The frame of a small ball screw stage for vacuum, -10 to +180 °C. It ties guide rail and end plates to the chamber plate. 200 a year. Datum: far end x = 0, middle y = 0, chamber plate z = 0; the screw runs at z = 38.
- Length 198 between the end plates.
- Chamber plate: M5 from below at x = 39, 79, 119, 159, y = ±17; 4 mm dowels at x = 59 and 139, y = 17.
- Steel rail, 24 wide, underside at z = 6.5, M4 at x = 14 to 174 by 40. It must lie straight.
- Its blocks are 40 wide, from z = 9.9 up. The carriage is 43 wide up to z = 38.5, then widens at 45° to 50.
- End plates: M4 at (y, z) = (±25.5, 14), (±15.5, 4.25), (±25.5, 35); 3 mm dowels at the motor end, (±23, 5.5).
- Thrust at the screw: 1,500 N, peak 4,300 N.
- At most 70 wide; wings pass above z = 53.

Rail, carriage and thrust all ask for a stiff trough, so I choose a channel, 60 wide and 43 high, extruded in 6061. A year's need is only 40 m, but the die saves milling more than 60% of a solid bar away.

Thrust acts at z = 38, so two M4 at each end belong in the walls beside it. That sets the walls at 7.5 mm. Above z = 37.5 they slope back at 45° to 3.5 mm at the rim, following the carriage, which has 1 mm of air on each side below.

An extruded face isn't flat enough to mount on. The underside is milled first, and the rail seat is cut with the base standing on it. The seat is 2 mm deep and 25 wide: one side is the shoulder that sets the rail straight, the other leaves 1 mm of room. The floor is 8.5 mm thick and threaded right through for the M5, so those holes trap no gas.

The part in CadQuery (millimetres):

```python
"""Base. Extruded channel with a milled underside; x runs from its far end."""

import cadquery as cq

WIDTH = 60
HALF = WIDTH / 2
EDGE = 0.5  # chamfer on outer edges and lead-ins
PITCH = {2.5: 0.45, 3: 0.5, 4: 0.7, 5: 0.8}  # ISO metric coarse
RUN_OUT = 2  # pitches of drilled hole under a blind thread
PIN_D = 3
PIN_SEAT = 5.5
PIN_FIT = 0.02  # a dowel's hole is reamed so much under to grip, or over to slide
BASE_L, BASE_H, WALL = 198, 43, 3.5
WALL_Y, WALL_SLOPE_Z = 22.5, 37.5  # under their rims the walls thicken inward at 45 degrees
LINE_Z, LINE_DEPTH = 18, 0.6  # V line along each side
FLOOR, LEDGE_Y, LEDGE_Z = 8.5, 21, 16  # floor, and the ledge at the foot of each wall
RAIL_W = 24
RAIL_Z, RAIL_ROOM = 6.5, 1  # its seat, and the room on the side away from the shoulder
RAIL_START, RAIL_END, RAIL_PITCH, RAIL_HOLES = 1, 13, 40, 5
RAIL_X = [RAIL_START + RAIL_END + RAIL_PITCH * i for i in range(RAIL_HOLES)]
MOUNT_PITCH, MOUNT_Y = 40, 17  # eight M5 from below
MOUNT_HOLES = [(BASE_L / 2 + MOUNT_PITCH * i, s * MOUNT_Y) for i in (-1.5, -0.5, 0.5, 1.5) for s in (-1, 1)]
MOUNT_PIN_D = 4
MOUNT_PINS = [(BASE_L / 2 + s * MOUNT_PITCH, MOUNT_Y) for s in (-1, 1)]
END_SCREW_Y = 25.5  # six M4 through each plate into the base's ends, at 2.5 N m for 3.4 kN each
SIDE_SCREWS = [(s * END_SCREW_Y, 14) for s in (-1, 1)]
WALL_SCREWS = [(s * END_SCREW_Y, 35) for s in (-1, 1)]  # beside the screw's axis, where the thrust acts
FLOOR_SCREWS = [(s * 15.5, FLOOR / 2) for s in (-1, 1)]
END_SCREWS = SIDE_SCREWS + FLOOR_SCREWS + WALL_SCREWS
BASE_PINS = [(s * 23, 5.5) for s in (-1, 1)]  # the drive plate only: the end plate is set to the screw
END_THREAD = 12


def mirrored(half):
    """A whole outline from its right half, which runs upward."""
    return [*half, *((-x, y) for x, y in reversed(half))]


def above(z):
    """A face at that height, seen from above."""
    return cq.Plane(origin=(0, 0, z), xDir=(1, 0, 0), normal=(0, 0, 1))


def holes(plane, points, d, depth):
    """Holes from a face into the piece."""
    return cq.Workplane(plane).pushPoints(points).circle(d / 2).extrude(-depth)


def tap_drill(size):
    return round(size - PITCH[size], 2)


def drill_depth(size, thread):
    return thread + RUN_OUT * PITCH[size]


def tapped(plane, points, size, thread):
    """Blind threads, with the drilled run-out under them."""
    return holes(plane, points, size, thread).union(
        holes(plane, points, tap_drill(size), drill_depth(size, thread))
    )


BASE_SECTION = mirrored([
    (HALF - EDGE, 0), (HALF, EDGE),
    (HALF, LINE_Z - LINE_DEPTH), (HALF - LINE_DEPTH, LINE_Z), (HALF, LINE_Z + LINE_DEPTH),
    (HALF, BASE_H - EDGE), (HALF - EDGE, BASE_H), (HALF - WALL + EDGE, BASE_H), (HALF - WALL, BASE_H - EDGE),
    (HALF - WALL, WALL_SLOPE_Z + HALF - WALL - WALL_Y), (WALL_Y, WALL_SLOPE_Z), (WALL_Y, LEDGE_Z + WALL_Y - LEDGE_Y), (LEDGE_Y, LEDGE_Z),
    (LEDGE_Y, FLOOR + EDGE), (LEDGE_Y - EDGE, FLOOR),
])

NEAR_END = cq.Plane(origin=(BASE_L, 0, 0), xDir=(0, 1, 0), normal=(1, 0, 0))
FAR_END = cq.Plane(origin=(0, 0, 0), xDir=(0, -1, 0), normal=(-1, 0, 0))

# rail seat with its datum shoulder
rail_seat = (
    cq.Workplane("XY")
    .box(BASE_L, RAIL_W + RAIL_ROOM, FLOOR, centered=False)
    .translate((0, -RAIL_W / 2 - RAIL_ROOM, RAIL_Z))
)

base = (
    cq.Workplane("YZ")
    .polyline(BASE_SECTION)
    .close()
    .extrude(BASE_L)
    .cut(rail_seat)
    .cut(holes(above(RAIL_Z), [(x, 0) for x in RAIL_X], 4, RAIL_Z))
    .cut(holes(above(FLOOR), MOUNT_HOLES, 5, FLOOR))
    .cut(holes(above(FLOOR), MOUNT_PINS, MOUNT_PIN_D, FLOOR))
    .cut(tapped(NEAR_END, END_SCREWS, 4, END_THREAD))
    .cut(tapped(FAR_END, END_SCREWS, 4, END_THREAD))
    .cut(holes(NEAR_END, BASE_PINS, PIN_D - PIN_FIT, PIN_SEAT))
)

result = base
```
